We need 1,500 left walls a year for the prize chute of a small indoor claw crane, where balls and toy cars of up to 100 g slide past and a child pushes the outlet flap. Measured back from the outlet plane and up from the base board, in mm, three sheets end against its inner face and are joined to it for good: the front (130, 379)–(130, 318)–(0, 227)–(0, 175), the ramp (107, 200)–(107, 208)–(254, 311)–(254, 379) and the bin (0, 86)–(0, 44)–(123, 44)–(123, 218), while the flap's 5 mm rod passes through at (7, 195). The wall stands on the wooden board and enters the cabinet from below through an opening whose edge lies 17 mm outside its inner face, and whose front edge lies 7 mm in front of the outlet plane, with corners of 30 mm radius; a plastic deck 385 mm up may sit 4 mm lower in some cabinets.

The wall guides light prizes and holds three sheets and a rod, so 1 mm steel is enough. It is laser-cut and folded once, then welded to the other sheets and powder-coated with them.

- **Outline:** it is flush with the sheets at the outlet plane and at the top, and elsewhere stands 4 mm or more past the front and ramp sheets. The welder gets a corner to run along and needn't match two edges.
- **Top:** it ends at 379 mm, 6 mm under the deck, so a cabinet that has shrunk by 4 mm still clears it.
- **Foot:** it turns outward, away from the prizes, and reaches 15 mm from the inner face. That passes the opening's straight side with 2 mm to spare. The foot starts 23 mm behind the outlet plane, where the opening's round corner ends, and so has the 2 mm all along; if it started 13 mm behind that plane, the corner would leave it only 0.3 mm. Two 3.4 mm holes take screws into the board.
- **Flap rod:** the 5 mm rod slides in from the side after welding and painting. The hole is cut at 5.5 mm, and 0.06 to 0.1 mm of powder coat all round leaves 5.3 to 5.38 mm. A 5.2 mm hole would be too tight: the coat would leave 5.0 to 5.08 mm, and the rod might jam. The rod runs through the chute's right wall too, so that wall's designer is asked for the same 5.5 mm hole.

The part in build123d (millimetres):

```python
"""Chute left. The outlet plane is y = -293, the board's top z = 12 and the wall's inner face x = -163; y runs back, z up."""

import math
from build123d import *

DOWN = (Align.CENTER, Align.CENTER, Align.MAX)
M3_CLEAR = 3.4
WALL = 5
SKIRT = 12
DECK = 402
MOUTH_BACK = -293
THIN = 1
CHUTE_LEFT, CHUTE_RIGHT, CHUTE_FRONT, CHUTE_BACK, CHUTE_FOOT = -163, -3, -163, -39, 14
CHUTE_TOP = DECK - WALL - 6  # clear of a shell that has shrunk 1% more
CHUTE_SLOPE, CHUTE_KNEE = math.tan(math.radians(35)), 330
CHUTE_EAVES = CHUTE_KNEE - (CHUTE_FRONT - MOUTH_BACK) * CHUTE_SLOPE
CHUTE_SIDE = [(MOUTH_BACK, SKIRT + 4), (CHUTE_BACK + 5, SKIRT + 4), (CHUTE_BACK + 5, CHUTE_TOP), (CHUTE_FRONT - 5, CHUTE_TOP), (CHUTE_FRONT - 5, CHUTE_KNEE + 2), (MOUTH_BACK, CHUTE_EAVES + 5)]
CHUTE_SCREW_YS = (-260, -70)
FLAP_Y = -286
FLAP_Z = 207
FLAP_ROD = 5
SENSOR_Y, SENSOR_Z = -125, 330  # a hole for the right wall only; this one has none


def rounded(points, radius):
    """A polygon with round corners."""
    with BuildSketch() as s:
        Polygon(*points, align=None)
        if radius:
            fillet(s.vertices(), radius)
    face = s.sketch.face()
    return face if face.normal_at().Z > 0 else -face


def side_plane(x):
    """Sketch plane across x: the sketch's x is y, its y is z."""
    return Plane.YZ.offset(x)


def drilled(plane, spots, d, depth):
    """What drilling holes of one size takes away, from the plane and against its normal."""
    with BuildPart(mode=Mode.PRIVATE) as pins:
        with Locations(*[plane.location * Pos(*spot) for spot in spots]):
            Cylinder(d / 2, depth, align=DOWN)
    return pins.part


def strip(points, t, r=None):
    """The section of a folded sheet: points run along one face, and the metal lies to their left."""
    r = t if r is None else r
    pts = [Vector(p) for p in points]
    ways = [(b - a).normalized() for a, b in zip(pts, pts[1:])]
    normals = [w.rotate(Axis.Z, 90) for w in ways]
    far = [p + (a + b) * (t / (1 + a.dot(b))) for p, a, b in zip(pts, normals[:1] + normals, normals + normals[-1:])]
    with BuildSketch() as s:
        Polygon(*[(p.X, p.Y) for p in pts + far[::-1]], align=None)
        for k in range(1, len(pts) - 1):
            left = ways[k - 1].cross(ways[k]).Z > 0
            for corner, radius in ((pts[k], r + t * left), (far[k], r + t * (not left))):
                fillet(s.vertices().sort_by_distance(corner)[0], radius)
    return s.sketch


def prism(plane, sketch, start, end):
    """The sketch drawn out along the plane's normal, from start to end."""
    with BuildPart(mode=Mode.PRIVATE) as p:
        extrude(plane.offset(start) * sketch, end - start, dir=plane.z_dir)
    return p.part


def top_plane(z):
    return Plane.XY.offset(z)


CUT = Mode.SUBTRACT
side = -1

x = CHUTE_RIGHT if side > 0 else CHUTE_LEFT
with BuildPart() as p:
    add(prism(side_plane(x), rounded(CHUTE_SIDE, 0), min(0, side * THIN), max(0, side * THIN)))
    foot = [(x, SKIRT + 6), (x, SKIRT), (x + side * (CHUTE_FOOT + 1), SKIRT)]
    add(prism(Plane.XZ, strip(foot[::side], THIN), 45, 270))  # it starts where the opening's round corner ends
    add(drilled(top_plane(SKIRT + THIN), [(x + side * 10, y) for y in CHUTE_SCREW_YS], M3_CLEAR, THIN), mode=CUT)
    add(drilled(side_plane(x + 2), [(FLAP_Y, FLAP_Z)], FLAP_ROD + 0.5, 4), mode=CUT)  # powder coat takes up to 0.2 of the play
    if side > 0:
        add(drilled(side_plane(x + 2), [(SENSOR_Y, SENSOR_Z)], 12.2, 4), mode=CUT)

result = p.part
```
